Round the rear walkway of a simulator cab, three skirt panels with 6 mm seams end in bare 8 mm edges. A rim shall cover these edges and tie the panels together.

Plan, from the cab's centre, right side (the left is its mirror image):

- The outline runs along the tail at 3,165 back, from 373 to 2,340 out; then at 45° to 2,755 back, 2,750 out; then forward to 1,735 back.
- The skirt's two corners are rounded to a radius of 160.
- Handrail posts 45 across stand inside, centred at (back, out) 3,100, 1,350; 3,100, 2,315; 2,730, 2,685. Another, 40 across, stands at 3,100, 400. All must stay free.
- The panels' top edges are level, and the rim is bonded on them.
- Flame-retardant, painted; 24 a year, left and right together.

A flat rim needs no mould. It is CNC-routed in one piece from 20 mm ABS V0 (a laser would char so thick a sheet and give off toxic fumes) and follows the tail, the 45° corner and the side, so it bridges both seams between the three panels.

The posts decide its width. The tightest ones stand 63.6 mm inside the 45° edge; less half a post, 41.1 mm remain. A 40 mm rim would leave only 1.1 mm, and the posts belong to a welded handrail and can easily stand 2 mm out of place, so it might touch them. The rim is therefore 35 mm wide, which leaves 6.1 mm and still covers the panels' 8 mm edges with room for adhesive.

I keep the corners angular. There the rim stands about 13 mm proud of the rounded skirt, but it still covers the edge below.

Thickness gives the thin panel edges a stiff cap. The plate is the same on both faces, so one part, turned over, serves the left side as well.

The model, in build123d:

```python
"""Walkway rim."""

import math
from build123d import *

X = Vector(1, 0, 0)
Z = Vector(0, 0, 1)
SIDES = (-1, 1)
TAIL, HALF_WIDTH, TAIL_CHAMFER, NOSE_CENTRE = -3165, 2750, 410, 760
SEAM = 6
SKIRT_GATE = 370
RIM = (35, 20)  # width, which leaves the handrail's posts 6 mm, and height
SIDE_SEAM = -1732


def sin(degrees):
    return math.sin(math.radians(degrees))


def cos(degrees):
    return math.cos(math.radians(degrees))


def tan(degrees):
    return math.tan(math.radians(degrees))


def polar(radius, angle, z=0):
    return Vector(radius * cos(angle), radius * sin(angle), z)


def both(*values):
    return [s * v for v in values for s in SIDES]


def block(xs, ys, zs, mode=Mode.ADD, r=0):
    box = Solid.make_box(xs[1] - xs[0], ys[1] - ys[0], zs[1] - zs[0], Plane((xs[0], ys[0], zs[0])))
    add(box.chamfer(r, None, box.edges()) if r else box, mode=mode)


def plate(face, thickness, mode=Mode.ADD):
    """Plates lie about their middle plane, so that one turned over serves the other side."""
    extrude(Pos(0, 0, -thickness / 2) * face, thickness, dir=Z, mode=mode)


def closed(edges, *corners):
    """The face that edges enclose with straight lines through corners back to their start."""
    points = [edges[-1] @ 1, *map(Vector, corners), edges[0] @ 0]
    return Face(Wire([*edges, *(Edge.make_line(a, b) for a, b in zip(points, points[1:]))]))


def plan(inset):
    """The right half of the skirt's outline, so far inside."""
    half, corner = HALF_WIDTH - inset, TAIL_CHAMFER + inset * tan(22.5)
    nose = Edge.make_three_point_arc(*(polar(half, a) + X * NOSE_CENTRE for a in (-90, -45, 0)))
    return closed([nose], (TAIL + inset, 0), (TAIL + inset, corner - HALF_WIDTH), (TAIL + corner, -half))


xs = (2 * TAIL, SIDE_SEAM - SEAM / 2)
ys = (-2 * HALF_WIDTH, -SKIRT_GATE - SEAM / 2)

with BuildPart() as part:
    plate(plan(0), RIM[1])
    plate(plan(RIM[0]), RIM[1], Mode.SUBTRACT)
    block(xs, ys, both(RIM[1]), Mode.INTERSECT)

result = part.part
```
